One of two links that push down the blade of a hand shear, this one also ends the stroke; 2,000 are needed a year. It joins two 12.95 mm journals 74 mm apart and carries 9.7 kN in compression, half the drive. Seen from the upper pin, with the lower pin as the forward direction, a fixed round nose of 18 mm radius lies in the link's own plane, its centre 42 mm along and 25 mm to one side when closest; during the stroke it swings back from there round the upper pin through 85°, with its centre always 49.1 mm from that pin. On that same side, at the end of the stroke, a flat steel pad faces the upper pin squarely from 29 mm away, 63° off the line of the pins, and must stop a push of 12 kN.

A straight bar 20 mm wide would reach to 15 mm from the nose's centre and hit it by 3 mm. So the link bows away: its inner edge lies 1 mm beyond the line of the pins and its outer edge 21 mm. That leaves about 7 mm to the nose.

The bow costs bending. At mid-length, 9.7 kN acts 11 mm off the centre of a 20 × 8 mm section: 61 MPa direct plus 200 MPa bending. I use 8 mm 42CrMo4 plate, bought tempered, and laser cut it. The eyes are then drilled and reamed to 13 mm, since a cut edge is no bearing.

The stop is a spur grown from the upper eye, so it adds no piece. Its corners reach 29.3 mm from the pin, and the nose passes them with 1.8 mm to spare. Its end is 8 mm wide and square to the line through the pin, so the push runs into the pin and does not twist the link. On 8 × 8 mm, 12 kN gives about 190 MPa, which a structural steel pad can bear.

The part in build123d (millimetres):

```python
"""Far link."""

from math import acos, atan2, degrees
from build123d import *

BLADE_T = 11.5
CROOK_R = 4
LINK_L, LINK_T, EYE_R, LINK_BACK, LINK_BELLY = 74, 8, 13, 21, 1  # both are reamed in one jig; back and belly: from the line of the eyes
SPUR_L = 29
SPUR_W = 8
SPUR_ANGLE = -63
TAKE_UP = 1
LINK_BOLT = (10, 13, 2 * LINK_T + BLADE_T - TAKE_UP, 44)


def polar(length, angle):
    return Vector(length, 0).rotate(Axis.Z, angle)


def heading(vector):
    return degrees(atan2(vector.Y, vector.X))


def tangent(a, ra, b, rb):
    """The ends of the line that runs from circle a to circle b and has both on its left."""
    way = Vector(b) - Vector(a)
    out = polar(1, heading(way) - degrees(acos((ra - rb) / way.length)))
    return [Vector(a) + out * ra, Vector(b) + out * rb]


def spur_end(width):
    """The ends of the lower stop's face, in the link's coordinates."""
    return [Vector(SPUR_L, side * width / 2).rotate(Axis.Z, SPUR_ANGLE) for side in (1, -1)]


def corners(sketch, *points):
    return [sketch.vertices().sort_by_distance(point)[0] for point in points]


def link_outline():
    half, ends = LINK_L / 2, []
    for rise, eye in ((LINK_BACK, EYE_R), (LINK_BELLY, -EYE_R)):  # back and belly are arcs that touch both eyes
        drop = (half**2 - (rise - eye) ** 2) / (2 * (rise - eye))
        ends.append(Vector(-half, drop).normalized() * eye)
    back, belly = ends
    with BuildSketch() as outline:
        with BuildLine():
            ThreePointArc(back, (half, LINK_BACK), (LINK_L - back.X, back.Y))
            ThreePointArc(belly, (half, LINK_BELLY), (LINK_L - belly.X, belly.Y))
            eye = ThreePointArc(back, (-EYE_R, 0), belly)
            mirror(eye, Plane.YZ.offset(half))
        make_face()
    return outline.sketch


def far_link_outline():
    lower, upper = spur_end(SPUR_W)
    with BuildSketch() as outline:
        add(link_outline())
        Polygon(*tangent(lower, 0, (0, 0), EYE_R), *tangent((0, 0), EYE_R, upper, 0), align=None)
        fillet(corners(outline, (EYE_R, -EYE_R / 2)), CROOK_R)
    return outline.sketch


outline = far_link_outline()

with BuildPart() as link:
    extrude(outline, LINK_T, dir=(0, 0, 1))
    with Locations((0, 0), (LINK_L, 0)):
        Hole(LINK_BOLT[1] / 2)

result = link.part
```
